Needed: 16,000 a year, eight to a folding drone. Each locks one arm in its flying position and is turned by a finger. The user must see from a few steps away whether it is shut.

Datum: the pivot's axis at the hub plate's top face, x toward the arm.

- Pivot: a 4 mm shoulder screw, ground to 3.97 mm, its 6 mm head seated 10 mm above the plate. A coil spring, 5.8 mm outside and 4.5 mm long as fitted, sits under the head and gives 8 N at the detent.
- Two 2.5 mm detent holes in the plate, at x = -12.2 and 10.5.
- The arm's lug is 12 mm wide and stands 3.8 mm above the plate. Its outer face is rounded about the pivot at radius 18.2.
- The arm's weight pulls the lug outward, with 75 N in a hard landing. Shut, there must be no rattle.
- Turned 57° either way it frees the arm. Screw heads, 5.7 mm across, at (0, ±13.5) can stop it.

At this number a moulding is the cheap way to get hook, detents and spring seat in one piece. Glass-filled nylon is stiff and wears well, and red makes the lever's direction plain.

The hook hangs outside the lug and reaches down to 0.4 mm above the plate's level, so it overlaps the lug by 3.4 mm. It is about 4 mm thick. At 75 N it bends at about 6 MPa. Its straight inner face stands 18.115 mm from the pivot, 0.085 less than the lug, and draws the arm tight as the lever turns. The 4.2 mm hole, set 0.08 mm toward the hook, lets the lever slide out another 0.035, and the face's 1° draft costs 0.01 at the lug's top, which leaves a true nip of 0.04. A face at 18.16 mm would have none left, and many arms would rattle. Mouldings vary besides, so the face's mould insert is left a little full and trimmed on the first shots, once they have swelled with the air's moisture, until the lever shuts tight by finger.

Two conical pips, 0.5 mm high, drop into the plate's holes. Their 45° flanks lift the lever against the spring when it is turned, so no button is needed. A pocket with its floor at 5.5 mm seats the spring. At 57° the foot under the tail meets a screw head. Three pockets from above keep the walls thin enough to mould well.

CAD program (OpenSCAD, mm):

```openscad
// Lock lever. Turns about z on the top plate; the hook's straight face at +x ramps onto the arm's round lug, and two pips click into the plate.

$fn = 96;
eps = 0.01;

DRAFT = 1;
MOULD_PLAY = 0.2;
LOCK_TAIL = 14;
LOCK_NOSE = 22.5;
LOCK_W = 9.6;
LOCK_SKIRT_W = 17;
LOCK_UNDER = 4.3;
LOCK_FLOOR = 7.1;
LOCK_H = 14;
HOOK_R = 18.2;
PIPS = [-12.2, 10.5];
PIP_H = 0.5;
LOCK_PIN_D = 4;
LOCK_SEAT = 5.5;
PIP_D = 2.4;
HOOK_NIP = 0.04;   // the hook's true nip on the lug, out of 0.115 play on the pin
LOCK_DRAW = 0.08;  // the hole's shift toward the hook, out of the same play
HOOK_LOSS = 0.045; // the other 0.035 of that play, and 0.01 for the face's draft at the lug's top

r = LOCK_W / 2;
SKIRT_R = 5;
SKIRT_H = 4;
SKIRT_DRAFT = 3;
SKIRT_ROUND = 2;
flare = LOCK_SKIRT_W / 2 - SKIRT_R;

// The corner circles [x, y, r] of a rounded rectangle.
function patch(x0, x1, y0, y1, r) =
    [for (x = [x0 + r, x1 - r], y = [y0 + r, y1 - r]) [x, y, r]];

// A belt round circles [x, y, r] at level z, narrowing upward.
module raised(circles, z, height, draft = DRAFT) {
    hull()
        for (c = circles)
            translate([c[0], c[1], z])
                cylinder(h = height, r1 = c[2], r2 = c[2] - height * tan(draft));
}

// A belt round circles [x, y, r] at level z, narrowing downward; it starts eps above z.
module sunk(circles, z, depth, draft = DRAFT) {
    hull()
        for (c = circles)
            translate([c[0], c[1], z - depth])
                cylinder(h = depth + eps, r1 = c[2] - depth * tan(draft), r2 = c[2] + eps * tan(draft));
}

// The skirt's full outline, widest at LOCK_UNDER, with a rounded top edge.
module skirt() {
    round_x = SKIRT_R - (SKIRT_H - SKIRT_ROUND) * tan(SKIRT_DRAFT) - SKIRT_ROUND / cos(SKIRT_DRAFT);
    steps = 24;
    hull()
        for (p = [[r - LOCK_TAIL, 0], [LOCK_NOSE - SKIRT_R, -flare], [LOCK_NOSE - SKIRT_R, flare]])
            translate([p[0], p[1], LOCK_UNDER])
                rotate_extrude()
                    polygon(concat(
                        [[0, -LOCK_UNDER], [SKIRT_R - LOCK_UNDER * tan(DRAFT), -LOCK_UNDER], [SKIRT_R, 0]],
                        [for (i = [0:steps])
                            let (a = SKIRT_DRAFT + (90 - SKIRT_DRAFT) * i / steps)
                            [round_x + SKIRT_ROUND * cos(a), SKIRT_H - SKIRT_ROUND + SKIRT_ROUND * sin(a)]],
                        [[0, SKIRT_H]]
                    ));
}

// Everything below the plate at the tail, up to a drafted flat face.
module foot() {
    x = PIPS[0] + 1.7;
    rotate([90, 0, 0])
        linear_extrude(2 * LOCK_SKIRT_W, center = true)
            polygon([
                [-LOCK_TAIL - 1, -1],
                [x - (LOCK_UNDER + 1) * tan(DRAFT), -1],
                [x + eps * tan(DRAFT), LOCK_UNDER + eps],
                [-LOCK_TAIL - 1, LOCK_UNDER + eps]
            ]);
}

module hook() {
    sunk(patch(HOOK_R - HOOK_NIP - HOOK_LOSS, 2 * LOCK_NOSE, -7.8, 7.8, 1), LOCK_UNDER, LOCK_UNDER - 0.4);
}

difference() {
    union() {
        // plate, with the hook and the foot under it
        intersection() {
            skirt();
            union() {
                translate([-LOCK_TAIL - 1, -LOCK_SKIRT_W, LOCK_UNDER])
                    cube([2 * LOCK_NOSE, 2 * LOCK_SKIRT_W, LOCK_H]);
                hook();
                foot();
            }
        }

        // grip
        raised([[r - LOCK_TAIL + 0.3, 0, r - 0.1], [LOCK_NOSE - r - 0.8, 0, r - 0.1]],
            LOCK_UNDER, LOCK_H - LOCK_UNDER);

        // pin boss
        sunk([[0, 0, LOCK_PIN_D]], LOCK_UNDER, LOCK_UNDER);

        // pips, and the pad that carries the front one
        sunk(patch(PIPS[1] - 1.5, PIPS[1] + 1.5, -2.5, 2.5, 1), LOCK_UNDER, LOCK_UNDER);
        for (x = PIPS)
            sunk([[x, 0, PIP_D / 2]], 0, PIP_H, 45);
    }

    // pockets in the grip
    for (x = [[-12, -4.5], [4.5, 11.5], [12.6, 19.8]])
        sunk(patch(x[0], x[1], -2.9, 2.9, 2.4), LOCK_H, LOCK_H - LOCK_FLOOR);

    // screw seat and pin hole
    sunk(patch(-3.4, 3.4, -3.4, 3.4, 2.4), LOCK_H, LOCK_H - LOCK_SEAT);
    translate([LOCK_DRAW, 0, -1])
        cylinder(h = LOCK_H + 2, d = LOCK_PIN_D + MOULD_PLAY);
}
```
